A gantry carriage slides on four bearing housings and is pulled by a belt. This plate joins them and is also the face for tools or for the bridge. Coordinates are from its centre, x along travel.

- Housings centred at (±57, ±20), 26 mm long, reaching out to y = ±36.5. Each has a key 4 mm wide, 19 mm long across travel and 1.2 mm high, at y = ±25, and M6 threads at (±50.5, ±30) and (±63.5, ±30). The outer threads are for the user's tool, on 127 x 60 mm. Sideways, each housing must find its own place on its track.
- Two belt tension blocks, x from 39.5 to 58.5 mm on each side, 24 mm wide, M5 threads at (±52.5, ±8.5). Their tops stand 1 mm above the housings'.
- Centring sleeves of 8 mm, 6 mm long, at (-63.5, -30) and (63.5, 30), shared with the bridge.
- Nothing may stand above the tool face.
- Load: 8 kg, up to 50 mm off centre; belt tension 200 N, drive pull 180 N.
- 1,500 a year.

The housings span 140 x 73 mm, and the plate takes that outline. It is milled from 6061-T6 flat bar in two set-ups, tool face first, and anodised.

The 8 mm thickness comes from the screws. Low-head M6 screws sink into counterbores 4.3 mm deep and leave 3.7 mm under most of the head. The M5 screws leave 3.3 mm above the blocks' pockets. The tool face stays flat.

The user's four screws pass through plain 6.6 mm holes into the housings' longer threads below, so a tool pulls directly on the bearings and the thin plate needs no threads.

Underneath, keyways 4.08 mm wide fix each housing along the travel. They are 21 mm long for a 19 mm key, so the housing can still settle sideways on its track before it is screwed down. Two pockets 1 mm deep take the taller tension blocks. The centring sleeves sit 3.1 mm deep in two opposite corners, round the tool screws.

The part in CadQuery (millimetres):

```python
"""Carriage plate."""

import cadquery as cq

EDGE = 0.5  # edge break and lead-in
CLEAR = {3: 3.4, 4: 4.5, 5: 5.5, 6: 6.6}
LEAD_IN = 0.3  # at the mouth of a small reamed hole
TRACK_Y = 20
PLATE_L, PLATE_W, PLATE_T = 140, 73, 8
TOOL_X, TOOL_Y = 63.5, 30  # tool face: four plain holes on 127 x 60, over the housings' M6 threads
HOUSING_PITCH = 13
KEY_W = 4
KEY_L = 19
KEY_Y = 5
KEYWAY = (KEY_W + 0.08, KEY_L + 2, 1.6, 1.5)  # width, length, corner, depth; the housing stays free to settle sideways on its track
HOUSING_X = TOOL_X - HOUSING_PITCH / 2
HOUSING_BORE, ANCHOR_BORE = (11, 4.3), (9.5, 3.7)  # counterbores for low heads
CENTRING_D = 8
CENTRING_DEPTH = 3.1
CENTRING_SPOTS = [(-TOOL_X, -TOOL_Y), (TOOL_X, TOOL_Y)]
ANCHOR_X = 52.5
ANCHOR_Y = 8.5
ANCHOR_W = 24
ANCHOR_IN, ANCHOR_OUT = 13, 6  # the block's ends, from its screws
ANCHOR_SUNK = 1
ANCHOR_POCKET = (ANCHOR_IN + ANCHOR_OUT + 0.6, ANCHOR_W + 6, 3, ANCHOR_SUNK)
ANCHOR_POCKET_X = ANCHOR_X + (ANCHOR_OUT - ANCHOR_IN) / 2


def corners(x, y):
    return [(-x, -y), (-x, y), (x, -y), (x, y)]


ANCHOR_POCKETS, KEYWAYS = [(-ANCHOR_POCKET_X, 0), (ANCHOR_POCKET_X, 0)], corners(HOUSING_X, TRACK_Y + KEY_Y)

part = (
    cq.Workplane("XY")
    .box(PLATE_L, PLATE_W, PLATE_T, centered=(True, True, False))
    .faces("<Z or >Z")
    .edges()
    .chamfer(EDGE)
    .faces(">Z")
    .workplane(origin=(0, 0, PLATE_T))
    .pushPoints(corners(TOOL_X, TOOL_Y))
    .hole(CLEAR[6])
    .pushPoints(corners(TOOL_X - HOUSING_PITCH, TOOL_Y))
    .cboreHole(CLEAR[6], *HOUSING_BORE)
    .pushPoints(corners(ANCHOR_X, ANCHOR_Y))
    .cboreHole(CLEAR[5], *ANCHOR_BORE)
    .pushPoints(CENTRING_SPOTS)
    .cskHole(CENTRING_D, CENTRING_D + 2 * LEAD_IN, 90, CENTRING_DEPTH)
)

# underside: a pocket for each tension block and a keyway for each housing
for spots, (width, length, corner, depth) in ((ANCHOR_POCKETS, ANCHOR_POCKET), (KEYWAYS, KEYWAY)):
    part = part.cut(
        cq.Workplane("XY").pushPoints(spots).rect(width, length).extrude(depth).edges("|Z").fillet(corner)
    )

result = part
```
